- Compound gear in a miniature servo: takes the motor's motion at 4.5:1 and passes it on at 43:12.
- Heights from its lower thrust face. A bronze face supports it at 0; a steel wheel turns against its top at 1.1.
- It spins freely on a ground steel pin of 1.08, at 9,780 rpm. The pin has a fillet of 0.1 where it meets that wheel, which the bore must clear.
- Driver: 10 teeth, module 0.15, 20°, tip Ø1.95, up to height 0.4, centres 4.05.
- Driven wheel: 43 teeth, module 0.15, 25°, tip Ø6.44, from 0.5 to 1.0, centres 4.05.
- Case walls stand 3.6 from the axis. On the side away from the driver, a bronze bush stands nearer, at 3.44.
- Torque at stall 0.014 N·m. Greased, dry.
- 4,000 a year. The shop's finest hob is module 0.3.

Two sets of module 0.15 teeth have to fit in a height of 1.1 mm. A hob could not finish the small teeth anyway: they run right down to the wheel's face, with no room for the cutter to leave. So wheel and pinion are one metal injection moulding in 16MnCr5, case-hardened.

- The wheel has 45 teeth, 6.73 across, and a face of 0.4. That leaves 0.1 under the driven wheel.
- The pinion has 12 teeth and ends at 1.1, where it forms the upper thrust face. Both thrust faces are ground.
- At stall its teeth carry 0.014 / 0.00082 = 17 N.
- The bore is reamed to 1.13, which gives 0.05 of play on the pin and leaves 0.23 of steel under the tooth roots (1.59 across), except at the 0.1 lead-in on top.

The model, in FreeCAD:

```python
"""First gear. Wheel and pinion are one metal injection moulding"""

import FreeCAD as App
import Part
from FreeCAD import Vector
from math import acos, atan2, cos, hypot, pi, radians, sin, tan

EDGE = 0.1


class Gear:
    def __init__(self, module, teeth, shift, tip_d, backlash=0, pressure=25):
        self.module = module
        self.teeth = teeth
        self.shift = shift
        self.tip_d = tip_d
        self.backlash = backlash
        self.pressure = pressure

    @property
    def root_d(self):
        return self.module * (self.teeth - 2.5 + 2 * self.shift)


PINIONS = [Gear(0.15, 10, 0.55, 1.95, pressure=20), Gear(0.15, 12, 0.55, 2.24), Gear(0.2, 9, 0.5, 2.33),
           Gear(0.3, 8, 0.5, 3.21, 0.006), Gear(0.3, 9, 0.75, 3.61, 0.006)]
WHEELS = [Gear(0.15, 45, -1.01, 6.73, 0.035, 20), Gear(0.15, 43, -1.03, 6.44, 0.035), Gear(0.2, 32, -0.74, 6.5, 0.035),
          Gear(0.3, 22, -0.66, 6.78, 0.012), Gear(0.3, 22, -0.22, 7.08, 0.006)]
ROOT_BLEND = 0.3  # the tip radius of the basic rack, in modules
FACES = [0.4, 0.5, 1, 1.85, 3.3]
WHEEL_GAP = 0.1
DECK, PROUD = 24, 0.1  # the bushes stand proud as thrust faces
STACK = [0, 1, 2, 4, 3]  # the wheels from the deck upward: the fourth lies over the output wheel
LEVELS = [DECK + PROUD + sum(FACES[j] + WHEEL_GAP for j in STACK[:STACK.index(k)]) for k in range(5)]
FOOT_BORE = 1.1
JOURNAL_PLAY = 0.02
FOOT_D = FOOT_BORE - JOURNAL_PLAY
FIRST_BORE = FOOT_D + 0.05  # the gear turns on the steel pin, where this play is 0.03 degrees at the servo's output


def polar(r, angle):
    return Vector(r * cos(angle), r * sin(angle), 0)


def spline(points):
    curve = Part.BSplineCurve()
    curve.interpolate(points)
    return curve.toShape()


def teeth(gear):
    """The outline of a spur gear with a tooth on +x: involute flanks, and the roots that the basic rack rolls out."""
    pressure, pitch_r, step = radians(gear.pressure), gear.module * gear.teeth / 2, 2 * pi / gear.teeth
    base_r, root_r, tip_r = pitch_r * cos(pressure), gear.root_d / 2, gear.tip_d / 2
    thick = gear.module * (pi / 2 + 2 * gear.shift * tan(pressure)) - gear.backlash
    blend = ROOT_BLEND * gear.module
    sunk = pitch_r - root_r - blend
    aside = thick / 2 + sunk * tan(pressure) + blend / cos(pressure)

    def on_root(slope):
        along = sunk / tan(slope)
        u, v = along + blend * cos(slope), pitch_r - sunk - blend * sin(slope)
        return hypot(u, v), (aside + along) / pitch_r - atan2(u, v)

    def on_flank(r):
        roll = acos(base_r / r)
        return r, thick / (2 * pitch_r) + tan(pressure) - pressure - tan(roll) + roll

    root = [on_root(pressure + (pi / 2 - pressure) * t) for t in (0, 0.2, 0.55)]
    flank = [root[0], *[on_flank(root[0][0] + (tip_r - root[0][0]) * t) for t in (0.2, 0.55, 1)]]
    gap = [*root, (root_r, step / 2), *[(r, step - a) for r, a in root[::-1]]]
    edges = []
    for mid in (k * step for k in range(gear.teeth)):
        edges.append(spline([polar(r, mid - a) for r, a in flank]))
        edges.append(Part.Arc(*(polar(tip_r, mid + way * flank[-1][1]) for way in (-1, 0, 1))).toShape())
        edges.append(spline([polar(r, mid + a) for r, a in flank]))
        edges.append(spline([polar(r, mid + a) for r, a in gap]))
    return Part.Face(Part.Wire(edges))


def seat(d, deep, lead_in=EDGE, slope=45):
    """The room of a flat-bottomed hole with a lead-in, down from z = 0."""
    hole = Part.makeCylinder(d / 2, deep, Vector(0, 0, -deep))
    cone = Part.makeCone(d / 2, d / 2 + lead_in * tan(radians(slope)), lead_in, Vector(0, 0, -lead_in))
    return hole.fuse(cone)


long = LEVELS[2] - LEVELS[0]
wheel = teeth(WHEELS[0]).extrude(Vector(0, 0, FACES[0]))
pinion = teeth(PINIONS[1]).extrude(Vector(0, 0, long))
gear = wheel.fuse(pinion).removeSplitter()
gear = gear.cut(seat(FIRST_BORE, long).translated(Vector(0, 0, long)))

result = gear.removeSplitter()
Part.show(result)
```
